Once the height of a moulder's top cutter is set, a hand lever pulls an M12 rod with about 5 kN, and this jaw turns that pull into a clamp on the upright slide. From the rod's axis, the machine's body offers a flat pad 12 to 30 mm to the left, 50 mm high; the slide's side lies 7 mm to the right and has a vertical groove, 10 mm deep and 14 mm wide along the rod, whose front face is level with the pad. The slide travels 92 mm, and at its highest the groove ends 23.5 mm below the rod's axis; the jaw must not turn with the rod, and 360 are needed a year.

Pad and groove face lie in one plane, so a flat bar can bridge them: its heel rests on the body, its toe pulls the slide, and the rod draws between. I saw it from 40 × 12 mm C45 flat bar, 46.5 mm long, and tap it M12 right through.

The toe reaches 9.5 mm into the 10 mm groove. With only 0.5 mm left, its square end meets the groove's floor as soon as the rod tries to turn it. At 40 mm high, it reaches 20 mm below the rod, so the whole toe stays in the groove even with the slide at the top.

The 12 mm thickness leaves 2 mm in the groove for release. The toe takes 5 kN × 21/32.75 = 3.2 kN, 11.75 mm from the rod. That is 38 N m on the 28 × 12 mm left beside the thread, or 56 MPa, which C45 carries easily.

The part in FreeCAD (millimetres):

```python
"""Lock jaw."""

import FreeCAD as App
import Part
from FreeCAD import Vector

AFT = Vector(0, 1, 0)

jaw = Part.makeBox(30 + 16.5, 12, 40, Vector(-30, 0, -40 / 2))
bore = Part.makeCylinder(12 / 2, 12, Vector(0, 0, 0), AFT)
jaw = jaw.cut(bore)

result = jaw
Part.show(result)
```
